A laboratory microscope has three objectives. In each, a mounted lens group slides into a brass barrel from the open end. This part holds the group in place.

Measured from the barrel's open end:
- The barrel has an internal thread M19 x 0.75, 4.5 mm deep.
- The back face of the lens group lies 3.5 mm inside. It is 18.2 mm across.
- Nothing may stand out of the open end.

Also:
- The group weighs about 25 g and must not rattle in any position.
- The image-forming light leaves through this part. Keep at least 12 mm open in the middle, and reflect as little stray light as possible.
- It is tightened, and can be undone, from the open end with a hand tool.
- It works indoors, dry, at 10 to 40 °C.
- We need 6,000 a year.

The lens group weighs only 0.025 x 9.8 = 0.25 N, so strength decides nothing here. What counts is an even push on the glass mount, a clear middle and a way to turn the part.

I chose a plain threaded ring, turned from 6061 bar and anodised black against stray light. It is 3 mm long, which gives four turns of the 0.75 mm thread. Against the lens group it ends 0.5 mm inside the barrel.

The bore is 14 mm. That leaves the light more than the 12 mm it needs, and still gives a bearing face about 2 mm wide on the 18.2 mm group.

A hexagon or a knurl has no room inside the barrel, so two holes in the outer face take a pin spanner. They are 0.8 mm wide, 1.2 mm deep and 16.2 mm apart. At that size 0.7 mm of metal remains between hole and bore.

The part in CadQuery (millimetres):

```python
"""Objective ring.

Z = 0 is the face against the lens group, 3.5 mm inside the barrel; Z points out to the open end.
"""

import cadquery as cq

RING_T = 3
OBJECTIVE_RING = 19

d = OBJECTIVE_RING

result = (
    cq.Workplane("XY")
    .circle(d / 2)
    .circle((d - 5) / 2)
    .extrude(RING_T)
    .faces(">Z")
    .workplane(origin=(0, 0, RING_T))
    .polarArray(d / 2 - 1.4, 0, 360, 2)
    .hole(0.8, 1.2)  # for a pin spanner
)
```
